Needed at 100,000 a year: the part that closes a hobby servo from below and holds its circuit board still under vibration. With z = 0 at the servo's underside and x, y from the middle of the footprint, it meets a 40.5 x 20.2 mm case with 1.05 mm walls at z = 5.1; four 2 mm screws with heads 3.5 x 1.0 mm pull it up at (±17.9, ±7.9), and no head may stand below z = 0. The board, 35.8 x 15.8 x 1.0 mm, has its underside at z = 3.5 and is pressed from above at x = 3.45 and 12.4 along both long edges, outward from y = ±7.0, while a motor's tail and solder tabs reach down to z = 2.9.

A shallow tray in PA6-GF30, moulded with a straight pull, does the whole job. The floor is 1.2 mm thick and leaves 1.7 mm under the motor's tail.

The screw heads sit in corner notches 1.4 mm deep, so they end 0.4 mm above the underside. The floor steps up over each notch to keep 1.1 mm of plastic there, and a post round each screw carries the clamping force to the rim.

Four ledges stand directly under the places where the board is pressed, so the board is squeezed and not bent. Flat tops at z = 3.54 would nip a board of exactly 1.0 mm by 0.04 mm. That is too little, as such board is commonly held only to ±0.1 mm: one of 0.9 mm would lie 0.06 mm loose, and one of 1.1 mm would meet the ledges 0.14 mm too early. So the ledges end at z = 3.3, 0.1 mm clear of the thickest board, and each carries a crush cone at y = ±7.45, 0.6 mm across its foot and 0.4 mm high. Its tip at z = 3.7 bites the thinnest board by 0.1 mm and is crushed 0.3 mm by the thickest.

Eight short tongues rise 1.0 mm past the rim, just inside the neighbour's walls, and locate the cover. They are chamfered 0.2 mm to find their way in. The outer foot edge is rounded 0.8 mm.

The part in CadQuery (millimetres):

```python
"""Bottom cover."""

import cadquery as cq

LENGTH = 40.5
WIDTH = 20.2
LOWER_SEAM = 5.1
WALL = 1.1
DRAFT = 0.5  # of the tongues, in degrees
CORNER_R = 1.0
FOOT_R = 0.8
NOTCH_EDGE_R = 0.5
LIP_H = 1.0
LIP_PLAY = 0.03
SMALL_LEAD_IN = 0.2
GAP = 0.1  # margin in height for picking the notch seats
LOW_WALL = 1.05
POST_R = 2.0
MOTOR_FACE = 22.9
MOTOR_L = 18
MOTOR_TAB_BASE = 0.4
TOP_SCREW_X = 3.45
CASE_SCREW_X, CASE_SCREW_Y, NOTCH_H, NOTCH_R = 17.9, 7.9, 1.4, 2.4
CASE_CLEAR = 2.2
FLOOR_T, COVER_DRAFT = 1.2, 0.7
TONGUE_XS, TONGUE_L, TONGUE_T, END_TONGUE_Y, END_TONGUE_L = (-3, 9), 3.0, 0.8, 4.8, 1.6
BOARD_T = 1.0
BOARD_TOP = MOTOR_FACE - MOTOR_L - MOTOR_TAB_BASE
BOARD_Z = BOARD_TOP - BOARD_T
CLAMP_XS, CLAMP_Y, CLAMP_T = (TOP_SCREW_X, 12.4), 7.0, 0.9
LEDGE_TOP = BOARD_Z - 0.2  # 0.1 clear of the thickest board, 1.1
CRUSH_Y, CRUSH_D, CRUSH_H = 7.45, 0.6, 0.4  # cones on the ledges, which grip any board from 0.9 to 1.1
CASE_SCREWS = [(x * CASE_SCREW_X, y * CASE_SCREW_Y) for x in (-1, 1) for y in (-1, 1)]


def level(z):
    return cq.Workplane("XY", origin=(0, 0, z))


def corners(post_r):
    """The four corner posts of the case screws, running out beyond the cover."""
    beyond = 3
    side = 2 * (post_r + beyond)
    post = cq.Sketch().rect(side, side).vertices().fillet(post_r)
    return (
        cq.Sketch()
        .rarray(2 * (CASE_SCREW_X + beyond), 2 * (CASE_SCREW_Y + beyond), 2, 2)
        .face(post)
        .reset()
    )


def room(length, width, post_r):
    """A rectangle less the four corner posts of the case screws."""
    return cq.Sketch().rect(length, width).face(corners(post_r), mode="s")


def clamps(outer_y, height):
    """The four places at which the board is clamped, from CLAMP_Y, 0.9 inside its edge, out to outer_y."""
    middle = (CLAMP_Y + outer_y) / 2
    return (
        level(FLOOR_T)
        .pushPoints([(x, y * middle) for x in CLAMP_XS for y in (-1, 1)])
        .rect(CLAMP_T, outer_y - CLAMP_Y)
        .extrude(height)
    )


def on_seat_rim(edge):
    """Whether an edge lies between a notch seat and the outside of the cover."""
    c = edge.Center()
    outside = abs(c.x) > LENGTH / 2 - CORNER_R or abs(c.y) > WIDTH / 2 - CORNER_R
    return abs(c.z - NOTCH_H) < GAP and outside


def cover_blank():
    """The outside of the bottom cover, with its four screw notches."""
    outline = cq.Sketch().rect(LENGTH, WIDTH).vertices().fillet(CORNER_R)
    return (
        level(LOWER_SEAM)
        .placeSketch(outline)
        .extrude(-LOWER_SEAM, taper=COVER_DRAFT)
        .faces("<Z")
        .edges()
        .fillet(FOOT_R)
        .cut(level(0).placeSketch(corners(NOTCH_R)).extrude(NOTCH_H))
        .edges()
        .filter(on_seat_rim)
        .fillet(NOTCH_EDGE_R)
    )


inner_l, inner_w = LENGTH - 2 * WALL, WIDTH - 2 * WALL
seat_top = NOTCH_H + WALL
tongue_x, tongue_y = LENGTH / 2 - LOW_WALL - LIP_PLAY, WIDTH / 2 - LOW_WALL - LIP_PLAY

cavity = (
    level(LOWER_SEAM)
    .placeSketch(room(inner_l, inner_w, POST_R))
    .extrude(-(LOWER_SEAM - FLOOR_T), taper=COVER_DRAFT)
    .cut(level(0).placeSketch(corners(NOTCH_R + WALL)).extrude(seat_top))
)
cover = cover_blank().cut(cavity)

# Tongues that locate it in the middle case, and ledges for the board
side_y = tongue_y - TONGUE_T / 2 + LIP_PLAY
end_x = tongue_x - TONGUE_T / 2 + LIP_PLAY
tongues = (
    level(FLOOR_T)
    .pushPoints([(x, y * side_y) for x in TONGUE_XS for y in (-1, 1)])
    .rect(TONGUE_L, TONGUE_T)
    .pushPoints([(x * end_x, y * END_TONGUE_Y) for x in (-1, 1) for y in (-1, 1)])
    .rect(TONGUE_T, END_TONGUE_L)
    .extrude(LOWER_SEAM + LIP_H - FLOOR_T, taper=DRAFT)
)
cover = cover.union(tongues).faces(">Z").edges().chamfer(SMALL_LEAD_IN)
cover = cover.union(clamps((WIDTH - WALL) / 2, LEDGE_TOP - FLOOR_T))

cone = cq.Solid.makeCone(CRUSH_D / 2, 0, CRUSH_H)
cones = (
    level(LEDGE_TOP)
    .pushPoints([(x, y * CRUSH_Y) for x in CLAMP_XS for y in (-1, 1)])
    .eachpoint(lambda loc: cone.moved(loc), True)
)
cover = cover.union(cones)
cover = cover.cut(
    level(LOWER_SEAM).pushPoints(CASE_SCREWS).circle(CASE_CLEAR / 2).extrude(-LOWER_SEAM)
)

result = cover
```
